A floor-level turntable for rail carts stands on a round steel pedestal in a damp, dusty pit. We need the radial bracket that stiffens the pedestal, 240 a year. Brackets stand every 45°.

Measure from the turning axis and from the top of the foot plate:
- Drum: outside radius 280, height 0 to 301, with a weld seam round its outside at both ends.
- Foot plate: out to radius 500. Its anchors are on radius 450, 12° from a bracket, and are tightened from above.
- Top flange: underside at 301, rim at radius 365.
- M16 bolts hang from the flange at radius 322, 7.5° to each side of the bracket. Each needs a socket wrench.
- At one bracket, an upright plate has its inner face at radius 480 and is to be tied to the bracket's outer end.

When a cart drives on, one bracket gets up to 15 kN down at radius 322, or 9 kN up on the far side.

The force comes down close to the drum and has to spread to the foot, so a flat upright plate is enough: 12 mm S235, laser-cut, welded in and painted.

The top edge runs from radius 295 to 360, so the bolt radius of 322 lies over it. This is the smallest section: 15,000 N / (65 × 12 mm) = 19 MPa.

The foot edge runs out to radius 480, where it meets the upright plate with a toe 60 mm high. From the toe the outer edge slopes up to the flange.

Both inner corners are cut off by 15 mm, so the bracket clears the drum's weld seams and sits flat against the wall.

At 7.5° a bolt's centre is 42 mm from the bracket's middle. With 12 mm plate, 36 mm is left to its face, enough for an M16 socket.

The model, in build123d:

```python
"""Gusset. Stands on the foot plate, and carries the rim of the flange.

Drawn lying flat: x runs outward from the drum's outside at radius 280, y up from the top of the foot plate, and z through the thickness.
"""

from build123d import *

DECK_T = 8
DECK_Z = 650  # top of the deck over the pit floor
UNDER_Z = DECK_Z - DECK_T
CHANNEL_H = 180
FRAME_Z = UNDER_Z - CHANNEL_H
RING_H = 80
DECK_FLANGE_T = 32
TOP_FLANGE_T = 29
RING_TOP = FRAME_Z - DECK_FLANGE_T
RING_Z = RING_TOP - RING_H
FOOT_T = 20
DRUM_R = 280
DRUM_TOP = RING_Z - TOP_FLANGE_T
DRUM_H = DRUM_TOP - FOOT_T
GUSSET_T = 12
GUSSET_R = 480
GUSSET_TOE = 60
GUSSET_TOP = 80
SNIPE = 15


def profile(points, plane=Plane.XY):
    with BuildSketch(plane) as sketch:
        with BuildLine():
            Polyline(points, close=True)
        make_face()
    return sketch.sketch


GUSSET_W = GUSSET_R - DRUM_R
GUSSET_BACK = [(SNIPE, DRUM_H), (0, DRUM_H - SNIPE), (0, SNIPE), (SNIPE, 0)]  # against the drum, clear of its seams

with BuildPart() as gusset:
    extrude(profile([*GUSSET_BACK, (GUSSET_W, 0), (GUSSET_W, GUSSET_TOE), (GUSSET_TOP, DRUM_H)]), GUSSET_T, dir=(0, 0, 1))

result = gusset.part
```
